Customers bolt their tools to this part, the last turning piece of a 35 kg robot arm, so its front must follow ISO 9409-1-80-6-M8. Behind it is a hollow steel spindle, 75 mm outside and 46 mm inside, whose soft end face lies 10 mm behind the tool face and may be drilled and reamed; 3.7 mm behind that end face is the front of a fixed seal cover, 98 mm across. The joint sees up to 150 N m about the axis and 250 N m of bending at peak, with brass grit and splashes around it; 400 a year.

The standard fixes the front: 100 mm outside, a 50 mm recess, six M8 on an 80 mm circle and an 8 mm dowel hole. What's left to design is the joint to the spindle, within 10 mm of depth.

Ten M5 screws of class 12.9 on a 62 mm circle fit between recess and M8 threads. Their heads sink 5.5 mm, below the tool face. They hold 10 × 9 kN × 0.12 × 31 mm = 335 N m by friction, twice the peak. The screws stand 15° away from the M8 holes, which leaves 4 mm of metal between. Two 6 mm dowels place the flange; they aren't opposite each other, so it fits one way only.

A 3 mm skirt reaches back over the spindle's end. It centres the flange and leaves a gap of only 0.7 mm to the seal cover, which holds back splashes and coarse grit. Finer grit gets through, and the seal's own dust lip must stop it.

Tools are changed often, so the threads are in 42CrMo4. The body is turned, then drilled and reamed. The two 6 mm holes come last: they are reamed through the flange into the spindle with the pair bolted up, and the pair is marked. Reamed apart, they would fight the skirt over the flange's place.

The M8 threads run right through the flange. Their inner edges lie 36 mm from the axis and the spindle reaches out to 37.5 mm, so a tool bolt more than 10 mm deep presses on the spindle's end and doesn't clamp the tool. That's why "M8 MAX 9.5 DEEP" stands on the flange's outside, peened in dots and 4 mm high, and the manual must say the same; 9.5 mm of thread is enough in this steel.

CAD program (CadQuery, mm):

```python
"""Tool flange. It turns about z; the tool face lies at z = 90 and looks along +z, the spindle's end face lies at z = 80."""

import math
import cadquery as cq

HAND_L = 90
LEAD = 0.5
CLEAR = {3: 3.4, 4: 4.5, 5: 5.5, 6: 6.6, 8: 9, 10: 11, 12: 13.5, 16: 18}
HEAD = {3: 5.5, 4: 7, 5: 8.5, 6: 10, 8: 13, 10: 16, 12: 18, 16: 24}


def polar(r, angle, about=(0, 0)):
    return about[0] + r * math.cos(math.radians(angle)), about[1] + r * math.sin(math.radians(angle))


def circle_of(pcd, count, start=0):
    return [polar(pcd / 2, start + 360 * k / count) for k in range(count)]


def pinned(pcd, start=0):
    """Ten screws and two dowels on one circle; the dowels are not opposite, so the joint fits one way only."""
    spots = circle_of(pcd, 12, start)
    return spots[1:5] + spots[6:], [spots[0], spots[5]]


FLANGE_D, FLANGE_RECESS, FLANGE_BOLTS, FLANGE_DOWEL = 100, 50, circle_of(80, 6, 30), [(40, 0)]  # ISO 9409-1-80-6-M8
SPINDLE_BORE, SPINDLE_NOSE, (SPINDLE_SCREWS, SPINDLE_DOWELS) = 46, 80, pinned(62, 15)
NOSE_RECESS = 75


def drilled(d, depth):
    """A drill with its point, down from the origin."""
    r = d / 2
    return (
        cq.Workplane("XZ")
        .polyline([(0, 0), (r, 0), (r, -depth), (0, -depth - r * math.tan(math.radians(20)))])
        .close()
        .revolve(360, (0, 0), (0, 1))
    )


BOLT_DEPTH_TEXT = [  # a tool bolt over 10 deep would press on the spindle's end
    "# # ###   # #  #  # #   ###   ###   ##  ### ### ###",
    "### # #   ### # # # #   # #   #     # # #   #   # #",
    "### ###   ### ###  #    ###   ###   # # ### ### ###",
    "# # # #   # # # # # #     #     #   # # #   #   #",
    "# # ###   # # # # # #   ### # ###   ##  ### ### #"]
BOLT_DEPTH_MARK = [
    cq.Solid.makeCylinder(
        0.3, 1.2,
        cq.Vector(*polar(FLANGE_D / 2 - 0.2, 245 + u), HAND_L - 4 - 0.9 * v),
        cq.Vector(*polar(1, 245 + u), 0),
    )
    for v, row in enumerate(BOLT_DEPTH_TEXT) for u, dot in enumerate(row) if dot == "#"
]  # peened, a degree from dot to dot

# half section, up the outside and down the bore, with its square edges broken
low, step = SPINDLE_NOSE - 3, HAND_L - 6
outer, rim, bore, nose = FLANGE_D / 2, FLANGE_RECESS / 2, SPINDLE_BORE / 2, NOSE_RECESS / 2
part = (
    cq.Workplane("XZ")
    .polyline([
        (outer - LEAD, low), (outer, low + LEAD),
        (outer, HAND_L - LEAD), (outer - LEAD, HAND_L),
        (rim + LEAD, HAND_L), (rim, HAND_L - LEAD),
        (rim, step),
        (bore + LEAD, step), (bore, step - LEAD),
        (bore, SPINDLE_NOSE + LEAD), (bore + LEAD, SPINDLE_NOSE),
        (nose, SPINDLE_NOSE),
        (nose, low + LEAD), (nose + LEAD, low),
    ])
    .close()
    .revolve(360, (0, 0), (0, 1))
)

# spindle screws, tool bolts, spindle dowels and tool dowel
part = (
    part.copyWorkplane(cq.Workplane("XY", origin=(0, 0, HAND_L)))
    .pushPoints(SPINDLE_SCREWS).cboreHole(CLEAR[5], HEAD[5] + 1, 5.5)
    .pushPoints(FLANGE_BOLTS).hole(8)
    .pushPoints(SPINDLE_DOWELS).hole(6)
    .pushPoints(FLANGE_DOWEL).hole(8, 8)
    .cut(drilled(7.8, 10).translate((*FLANGE_DOWEL[0], HAND_L)))
)

# zero mark: a dot that stands in line with one on the seal cover when the spindle is at zero
zero_mark = drilled(3, 2).rotate((0, 0, 0), (1, 0, 0), -90).translate((0, FLANGE_D / 2, SPINDLE_NOSE + 1))
part = part.cut(zero_mark).cut(cq.Compound.makeCompound(BOLT_DEPTH_MARK))

result = part
```
